This piece joins an electric gripper to a robot wrist, and stays on the wrist when the gripper is taken off. The wrist is to ISO 9409-1-50-4-M6: four M6 threads on a 50 mm circle, a 31.5 mm centring recess, and a 6 mm locating pin on the same circle, midway between two threads.

With z from the wrist's face, the gripper's flat foot sits at z 5. Its end faces are 80.94 mm apart and 28.6 wide, and each has two M4 threads at y ±6.5, z 10. Above these faces, from z 15.1, the gripper juts out 6.03 mm at each end. The foot also has slots for 3 mm dowels at x ±36.5, y -2, 3.1 mm deep. The gripper must go on one way round only.

The joint takes a 300 N push acting 50 mm off the axis, in a dusty, splashed workshop. We need 1,000 a year.

The foot covers the wrist screws, so their heads must lie below z 5. A 5 mm disc, 67 mm across, takes countersinks that put the M6 heads about 1.4 mm under the face. A spigot of 31.5 by 3.5 mm centres it, and a blind 6 mm hole, 3.6 deep, takes the locating pin.

The gripper is held from its ends, where a key can reach. Two ears, 81.0 mm apart inside, rise to z 15, 0.1 mm short of the gripper's overhang, and leave 0.03 mm at each end of the foot; a 0.6 mm chamfer guides it in. The push makes 15 N m, or 185 N at each ear. The ears are 6 mm thick, so M4 heads sink 4.2 mm and still bear on 1.8 mm.

Two dowels are pressed in at y -2. Turned half round, the foot does not fit them. Disc and ears are one piece of 6061, milled from both faces and then through each ear, so no joint lies between wrist and side screws.

The model, in build123d:

```python
"""Flange."""

from build123d import *

LEAD_IN = 0.3  # chamfer of reamed holes; the spigot's edge has twice this
PRESS = 0.03  # by which a dowel's seat is reamed under size
CLEARANCE = {2: 2.2, 2.5: 2.9, 3: 3.4, 4: 4.5}
COUNTERBORE = {2.5: 5, 3: 6, 4: 7.5}
POCKET_R = 3.5
FLANGE_D, FLANGE_T = 67, 5
SPIGOT_D, SPIGOT_H = 31.5, 3.5
WRIST_CIRCLE, WRIST_HOLE, WRIST_SINK_D, WRIST_SINK_DEPTH = 50, 6.5, 12.5, 4.2
WRIST_PIN_D, WRIST_PIN_DEPTH = 6, 3.6  # H7 for the wrist's locating pin, midway between two screws; blind
EAR_T = 6
EAR_TOP = 15
EAR_LEAD = 0.6  # lead-in of the ears, for the gripper's foot
SIDE_SCREW_Y = 6.5
SIDE_SCREW_Z = 10
SIDE_SCREW_SINK = 4.2
FLANGE_DOWELS = [(-36.5, -2), (36.5, -2)]  # off centre: the body goes on one way only
DOWEL_D = 3
DOWEL_L = 6
BODY_X = 46.5
FRAME_Y = 14.3
BEVEL_W = 3
BEVEL_H = 2.5
UP = (Align.CENTER, Align.CENTER, Align.MIN)
DOWN = (Align.CENTER, Align.CENTER, Align.MAX)


def rounded(corners):
    """A polygon through corners (x, y, radius)."""
    turn = sum(a[0] * b[1] - b[0] * a[1] for a, b in zip(corners, [*corners[1:], corners[0]]))
    with BuildSketch() as polygon:
        Polygon(*[c[:2] for c in (corners if turn > 0 else corners[::-1])], align=None)
        for x, y, radius in corners:
            if radius:
                fillet(polygon.vertices().sort_by_distance((x, y, 0))[0], radius)
    return polygon.sketch


def both_sides(corners):
    return [*corners, *[(-x, y, r) for x, y, r in corners[::-1]]]


def both_ends(corners):
    return [*[(x, -y, r) for x, y, r in corners[::-1]], *corners]


def mouth(point, normal):
    """The place of a hole or screw in a face with that outward normal."""
    return Location(Plane(point, z_dir=normal))


def hole(d, depth, lead=LEAD_IN):
    """A hole with a chamfered mouth at each of the current locations."""
    Cylinder(d / 2, depth, align=DOWN, mode=Mode.SUBTRACT)
    if lead:
        Cone(d / 2, d / 2 + lead, lead, align=DOWN, mode=Mode.SUBTRACT)


def reamed(d, depth, tight=0.0):
    """A blind reamed hole; a pressed dowel stops on the step to the core. The core is milled flat: over the wrist pin a drill's point would break through."""
    hole(d - tight, depth)
    hole(d - 0.2, depth + 0.6, 0)


def side_screws(x):
    return [mouth((side * x, y, SIDE_SCREW_Z), (side, 0, 0)) for side in (-1, 1) for y in (-SIDE_SCREW_Y, SIDE_SCREW_Y)]


with BuildPart() as flange:
    with BuildSketch() as plan:
        Circle(FLANGE_D / 2)
        add(rounded(both_sides(both_ends([(BODY_X, FRAME_Y - BEVEL_H, 0), (BODY_X - BEVEL_W, FRAME_Y, 0)]))))
        fillet(plan.vertices().filter_by_position(Axis.X, -FLANGE_D / 2, FLANGE_D / 2), POCKET_R)
    extrude(amount=EAR_TOP)
    with Locations((0, 0, FLANGE_T)):
        Box(2 * (BODY_X - EAR_T), 2 * FLANGE_D, EAR_TOP, align=UP, mode=Mode.SUBTRACT)
    chamfer(flange.edges().group_by(Axis.Z)[-1].filter_by(Axis.Y).sort_by(Axis.X)[1:3], EAR_LEAD)
    Cylinder(SPIGOT_D / 2, SPIGOT_H, align=DOWN)
    chamfer(flange.edges().sort_by(Axis.Z)[0], 2 * LEAD_IN)
    cone = (WRIST_SINK_D - WRIST_HOLE) / 2
    with Locations((0, 0, FLANGE_T - WRIST_SINK_DEPTH + cone)), PolarLocations(WRIST_CIRCLE / 2, 4, 45):
        CounterSinkHole(WRIST_HOLE / 2, WRIST_SINK_D / 2, FLANGE_T, 90)
    with Locations(mouth((WRIST_CIRCLE / 2, 0, 0), (0, 0, -1))):
        reamed(WRIST_PIN_D, WRIST_PIN_DEPTH)
    with Locations(*[(x, y, FLANGE_T) for x, y in FLANGE_DOWELS]):
        reamed(DOWEL_D, DOWEL_L / 2, PRESS)
    with Locations(*side_screws(BODY_X)):
        CounterBoreHole(CLEARANCE[4] / 2, COUNTERBORE[4] / 2, SIDE_SCREW_SINK, EAR_T)

result = flange.part
```
